On a crop-spraying drone, a lift-out tank and a battery sit one behind the other between two 40 mm square rails, 308 mm between centres; this part divides the two bays and steadies the tank's back. Measured from the point midway between the rails at their centre height, it carries two tank guides, 20 mm wide, at 70 mm to each side, each on M4 screws 6 mm below and 12 mm above that height, and it is held to each rail by two M4 cross bolts, 11 mm above and below the rail's axis and 22 mm behind the part's front face. The rails run on past it and are stock tube, up to 0.3 mm off size. A full tank of 33 kg leans on the guides with 84 N on a 15 degree slope, in wet and fertiliser, and 300 are needed a year.

The rails can't stop at this part, so it is a flat plate with a window for each of them. I cut it by laser from 3 mm 5052-H32, which bends well and stands the wet.

Each window leaves 0.6 mm above, below and outside the rail, more than the tube's scatter. The metal for fixing comes out of the same windows: a tab 34 mm high is bent back along each rail's inner face and takes the two cross bolts. That saves separate angles and their screws.

A rim of 3.4 mm closes each window above, below and outside. Between the rails the plate is 38 mm high. Each guide pushes with 42 N, 64 mm from the rail, which makes 2.7 N m. Beside the two screw holes 29 mm of height remain, with a modulus of 43.5 mm³, so the stress is 62 MPa.

The model, in CadQuery:

```python
"""Bulkhead. Parts the tank's bay from the battery's. The rails pass through it, and its two lanced tabs are bolted to them."""

import cadquery as cq

clear = {3: 3.4, 4: 4.5}
arm_z = 625
box = 40
rail_x = 154
rail_in = rail_x - box / 2
bulkhead_y, bulkhead_t, bulkhead_rim, bulkhead_low = 58, 3, 4, 611
bulkhead_tab, bulkhead_bolt_y, bulkhead_bolt_z = (32, 34), 80, 11
bulkhead_play = 0.6  # round each rail
guide_x = 70
guide_screw_zs = (619, 637)
SIDES = (1, -1)

rim, window, root = box / 2 + bulkhead_rim, box / 2 + bulkhead_play, rail_in - 3 * bulkhead_t

# the plate, arched between its two feet
half = [(rail_in - 32, bulkhead_low - arm_z), (rail_in - 20, -rim), (rail_x + rim, -rim), (rail_x + rim, rim)]
plate = (
    cq.Workplane("XZ")
    .polyline(half + [(-x, z) for x, z in half[::-1]])
    .close()
    .extrude(-bulkhead_t)
)
plate = plate.edges("|Y").filter(lambda e: abs(e.Center().x) < rail_in - 31).fillet(10)
plate = plate.edges("|Y").filter(lambda e: abs(abs(e.Center().x) - (rail_in - 20)) < 0.1).fillet(6)
plate = plate.edges("|Y").edges(">X or <X").fillet(3)

# windows for the rails
window_out = rail_x + window
windows = (
    cq.Workplane("XZ")
    .pushPoints([(side * (root + window_out) / 2, 0) for side in SIDES])
    .rect(window_out - root, 2 * window)
    .extrude(-bulkhead_t)
)

# a tab, bent out of the window with an inside radius of one thickness
tab_end = bulkhead_t + bulkhead_tab[0]
tab = (
    cq.Workplane("XY")
    .moveTo(root, 0)
    .lineTo(rail_in - 2 * bulkhead_t, 0)
    .tangentArcPoint((rail_in, 2 * bulkhead_t), relative=False)
    .lineTo(rail_in, tab_end)
    .lineTo(rail_in - bulkhead_t, tab_end)
    .lineTo(rail_in - bulkhead_t, 2 * bulkhead_t)
    .tangentArcPoint((rail_in - 2 * bulkhead_t, bulkhead_t), relative=False)
    .lineTo(root, bulkhead_t)
    .close()
    .extrude(bulkhead_tab[1] / 2, both=True)
)

# holes for the rail bolts and the guides' screws
bolts = (
    cq.Workplane("YZ")
    .pushPoints([(bulkhead_bolt_y - bulkhead_y, z * bulkhead_bolt_z) for z in SIDES])
    .circle(clear[4] / 2)
    .extrude(rail_x, both=True)
)
screws = (
    cq.Workplane("XZ")
    .pushPoints([(s * guide_x, z - arm_z) for s in SIDES for z in guide_screw_zs])
    .circle(clear[4] / 2)
    .extrude(-bulkhead_t)
)

bulkhead = plate.cut(windows).union(tab).union(tab.mirror("YZ")).cut(bolts).cut(screws)

result = bulkhead
```
